Design the shaft that joins a gear motor to the toothed pulley which pulls a ceiling carriage along its belt. Take the belt's centre plane as zero. The pulley's hub runs from −18 to 29 mm, with a 30 mm bore. A carriage plate with a 40 mm hole lies between 30 and 45 mm. Behind it, the motor's hollow shaft, also bored 30 mm, runs from 46 to 123 mm and is the only bearing support. Both bores have keyways for 8 × 7 mm parallel keys. Endwise, a clamp ring on the motor's hollow shaft holds the shaft, and a set screw in the hub holds the pulley.

The belt pulls with 1.8 kN at most, in either direction, at a radius of 31.8 mm. The belt is tensioned between two clamps. Assume 1.8 kN in it at rest, so that neither strand goes slack. Near an end of the travel one strand then pulls with up to 3.6 kN and the other with 1.8 kN, both the same way, so 5.4 kN bends the shaft. It runs indoors, in starts and stops; 150 are needed a year.

Both bores are 30 mm, so a plain shaft without a step does the job and can be ground centreless. The pulley overhangs the motor by 46 mm, and 5.4 kN there gives 248 N m, or 94 MPa in the full section. The torque of 57 N m adds 11 MPa of shear. The bending reverses as the shaft turns. C45 stands about 250 MPa of that, and about half at the edge of the motor's bore, so it carries the load without hardening.

The shaft runs from −20 to 123 mm: 2 mm past the pulley, and flush with the end of the motor's bore. Two closed keyways, 32 mm long and 4 mm deep, are centred at 5 and 82 mm. Closed ends keep the keys from wandering. The most bent section, at the motor's mouth, lies between the keyways and stays whole.

On each key's 24 mm of straight flank, 57 N m presses with about 53 MPa in the hub. Both keyways lie in line, so they are milled in one clamping. Chamfers of 1 mm lead the shaft into the bores.

The model, in build123d:

```python
"""Travel shaft."""

from build123d import *

WORLD = Location()
LOW = (Align.CENTER, Align.CENTER, Align.MIN)
X = Vector(1, 0, 0)
Z = Vector(0, 0, 1)


def spot(x, y, z, way=Z, along=None):
    """A place on a face; its z points out of that face."""
    return Location(Plane((x, y, z), x_dir=along, z_dir=way))


def rod(d, z0, z1, *places, mode=Mode.ADD):
    with Locations(*[place * Pos(0, 0, min(z0, z1)) for place in places or [WORLD]]):
        Cylinder(d / 2, abs(z1 - z0), align=LOW, mode=mode)


PLATE_T = 15
BELT_W = 32
SHAFT_D = 30
KEY_W = 8
KEY_LENGTH = 32
KEY_DEPTH = 4
PULLEY_KEY = 5
MOTOR_KEY = 37  # from the gear motor's foot


def key_at(z):
    return spot(SHAFT_D / 2 - KEY_DEPTH, 0, z, X, Z)


def make_shaft(z0, z1, keys):
    with BuildPart() as shaft:
        rod(SHAFT_D, z0, z1)
        chamfer(shaft.edges().filter_by(GeomType.CIRCLE), 1)
        with BuildSketch(*[Plane(key_at(z)) for z in keys]):
            SlotOverall(KEY_LENGTH, KEY_W)
        extrude(amount=KEY_W, mode=Mode.SUBTRACT)
    return shaft.part


BELT_OFFSET = 30
TRAVEL_SHAFT, TRAVEL_KEYS = (-BELT_W / 2 - 4, BELT_OFFSET + PLATE_T + 78), (PULLEY_KEY, BELT_OFFSET + PLATE_T + MOTOR_KEY)

result = make_shaft(*TRAVEL_SHAFT, TRAVEL_KEYS)
```
